Low boxes slide off the back of our load carrier through the gap between its deck and the lowest rear rail. Design a bar that stops those over 110 mm high.

It spans two vertical legs of 6061 tube, 30 mm in diameter, with axes 502 mm apart. The deck is the datum for heights. The rail above has its underside at 223 mm, and brackets on the legs reach up to 101 mm. The bar's axis goes at 122 mm. A toolbox that slides back may hit the middle of the bar with 500 N. The legs belong to a welded frame, which is aged and painted afterwards. The bar may not stand behind the legs. One per vehicle, 40 a year.

A straight tube welded between the legs does this with the least work. I use 6061 with a diameter of 30 mm and a wall of 2.5 mm. At the given height it leaves openings of 107 mm below and 86 mm above, clears the brackets by 6 mm and stands no further back than the legs.

With free ends, 500 N in the middle of the 472 mm gap gives 59 Nm. Over a section modulus of 1,372 mm³ that is 43 MPa, and the ends, where welding softens the metal, see less.

The tube is sawn 490 mm long and coped at both ends. Each cope is cut to a diameter of 30.5 mm, so that it goes over a leg of full size, and beds on the leg's near side.

The part in CadQuery (millimetres):

```python
"""Tail rail, along x from one leg's axis at x = 0 to the other's; z = 0 is the bar's axis, 122 mm above the deck."""

import cadquery as cq

BASKET_GAP = 3
HULL_HALF, SIDE_T = 283, 10
INSIDE_HALF = HULL_HALF - SIDE_T
TUBE_D = 30
TUBE_WALL = 2.5
NOTCH_PLAY, NOTCH_SEAT, NOTCH_SHORT = 0.25, 0.22, 6  # a notch is this much wider on each side than the tube that it meets, beds on it, and stops short of its axis
SUPPORT_T = 4
SUPPORT_X = INSIDE_HALF - BASKET_GAP - SUPPORT_T
LEG_X = SUPPORT_X - TUBE_D / 2


def notch(centres, d):
    """Copes a tube to others of diameter d, which lie along z."""
    return cq.Workplane("XY").pushPoints(centres).circle(d / 2 + NOTCH_PLAY).extrude(2 * d, both=True)


span = 2 * LEG_X

tube = (
    cq.Workplane("YZ")
    .workplane(offset=NOTCH_SHORT)
    .circle(TUBE_D / 2)
    .circle(TUBE_D / 2 - TUBE_WALL)
    .extrude(span - 2 * NOTCH_SHORT)
    .cut(notch([(-NOTCH_SEAT, 0), (span + NOTCH_SEAT, 0)], TUBE_D))
)

result = tube
```
